This shaft ties motor, reducer input, brake and encoder together in a robot's elbow. It runs at up to 3030 rpm and carries up to 1 N m. A fixed-diameter cable tube, 13 mm outside, passes through it.

Measured from the front end:
- 0 to 5: ball bearing, 17 x 26 x 5
- 8 to 19: wave generator, bore 19, pressed on from the front
- 32 to 39: lip seal for a 22 mm shaft, put on from the front
- 48 to 62: magnet ring, bore 33, from the rear
- 67 to 72: second bearing, same size, located here
- 72 to 78: brake pack, bore 17.1, to be kept pressed against that bearing's inner ring with 240 N
- 81 to 84: encoder ring, bore 16

Annual need: 600.

All seats are concentric, so I turn the shaft from 42CrMo4 bar and grind the bearing seats between centres. The seal's track runs at 3.5 m/s, so I harden it to at least 45 HRC and plunge-grind it to Ra 0.2 to 0.8: the fine spiral that turning leaves would pump grease past the lip. That track is why the shaft is steel. The walls are thin, but don't ask for it: the 14 mm bore, which clears the cable tube by 0.5 mm, leaves 1.5 mm under the bearings and 1 mm under the encoder ring, and even at the circlip's groove 1 N m would cause only 2.7 N/mm² of shear.

The diameters fall from a 36 mm collar towards both ends. Each pressed or bonded part slides on from its own side and stops at a shoulder. Forward come 22, 19 and 17 mm; to the rear 33, 19.4, 17 and 16 mm. A taper from 20 to 22 mm leads the seal's lip onto its track.

Bearing journals are 17.01 mm and the wave generator's seat 19.03 mm, for press fits. The magnet ring's seat is 32.96 mm, which leaves a film for adhesive.

A circlip holds the brake pack. Its groove is 1.1 mm wide and 16.2 mm across, with its outer wall at 79 mm, so a 1 mm ring ends the pack at 78. The wall under it is still 1.1 mm.

The part in CadQuery (millimetres):

```python
"""Elbow rotor shaft. Its front end lies at z = -57, and +z points to the rear."""

import math
import cadquery as cq

DECK_T = 6
POST_LOW = 20
PCB_BELOW_TOP = 24
BEARING_BORE = 17
BEARING_W = 5
JOURNAL = BEARING_BORE + 0.01
SHAFT_BORE = 14
WAVE_BORE = 19
SHAFT_END = 16
FAST_RING_Z = 8
SHAFT_TOP = 11
RING_FIT = 0.03
SEAL_BORE = 22
STAR_T = 2
CLIP_T, CLIP_GROOVE, CLIP_GROOVE_W = 1, 16.2, 1.1  # DIN 471, 17 x 1
DISC_T = 0.4
DISC_FREE = 1
DISC_SQUEEZE = 0.4
BRAKE_SHIM = 0.3
STAR_Z = 1.3  # above the deck


class Elbow:
    """One size of joint. z runs along its axis from the side port's centre, the cap is at +z, the port at +x."""

    out = 52  # output end below the port's axis
    top = 60  # top of the cap
    stack = 10
    hub_r = 16.5
    discs = 3  # disc springs on the brake star

    pcb = top - PCB_BELOW_TOP
    deck = pcb - POST_LOW
    stack_top = deck - DECK_T - 7
    springs_top = deck + STAR_Z + STAR_T + DISC_FREE - DISC_SQUEEZE + (discs - 1) * DISC_T


def chamfered(points):
    """A closed outline of (r, z) or (r, z, chamfer), with its corners broken."""
    out = []
    for k, p in enumerate(points):
        if len(p) == 2:
            out.append(p)
            continue
        for q in (points[k - 1], points[(k + 1) % len(points)]):
            f = p[2] / math.dist(p[:2], q[:2])
            out.append((p[0] + (q[0] - p[0]) * f, p[1] + (q[1] - p[1]) * f))
    return out


def turned(points):
    return cq.Workplane("XZ").polyline(chamfered(points)).close().revolve(360, (0, 0, 0), (0, 1, 0))


def clip_level(s):
    return s.springs_top + BRAKE_SHIM


def clip_groove(s):
    """The springs push the circlip against the outer wall of its groove."""
    outer = clip_level(s) + CLIP_T
    return outer - CLIP_GROOVE_W, outer


def shaft_outline(s):
    """Front bearing, wave generator (pressed), lip seal, magnet ring (bonded), rear bearing, circlip, encoder ring."""
    journal, wave, low, ring, end = JOURNAL / 2, WAVE_BORE / 2 + 0.015, s.stack_top - s.stack - 2, (SHAFT_END + RING_FIT) / 2, s.deck + SHAFT_TOP
    inner, outer = clip_groove(s)
    clip = [(journal, inner), (CLIP_GROOVE / 2, inner), (CLIP_GROOVE / 2, outer), (journal, outer)]
    return [
        (SHAFT_BORE / 2, -s.out - BEARING_W, 0.2),
        (journal, -s.out - BEARING_W, 0.4),
        (journal, -s.out),
        (wave, -s.out, 0.3),
        (wave, -s.out + 14),
        (SEAL_BORE / 2 - 1, -s.out + 14),
        (SEAL_BORE / 2, -s.out + 17),
        (SEAL_BORE / 2, low - 2),
        (s.hub_r + 1.5, low - 2, 0.3),
        (s.hub_r + 1.5, low),
        (s.hub_r - 0.02, low),
        (s.hub_r - 0.02, s.stack_top + 2, 0.5),
        (9.7, s.stack_top + 2),
        (9.7, s.deck - DECK_T),
        (journal, s.deck - DECK_T),
        *clip,
        (journal, s.deck + FAST_RING_Z),
        (ring, s.deck + FAST_RING_Z),
        (ring, end, 0.3),
        (SHAFT_BORE / 2, end, 0.2),
    ]


result = turned(shaft_outline(Elbow))
```
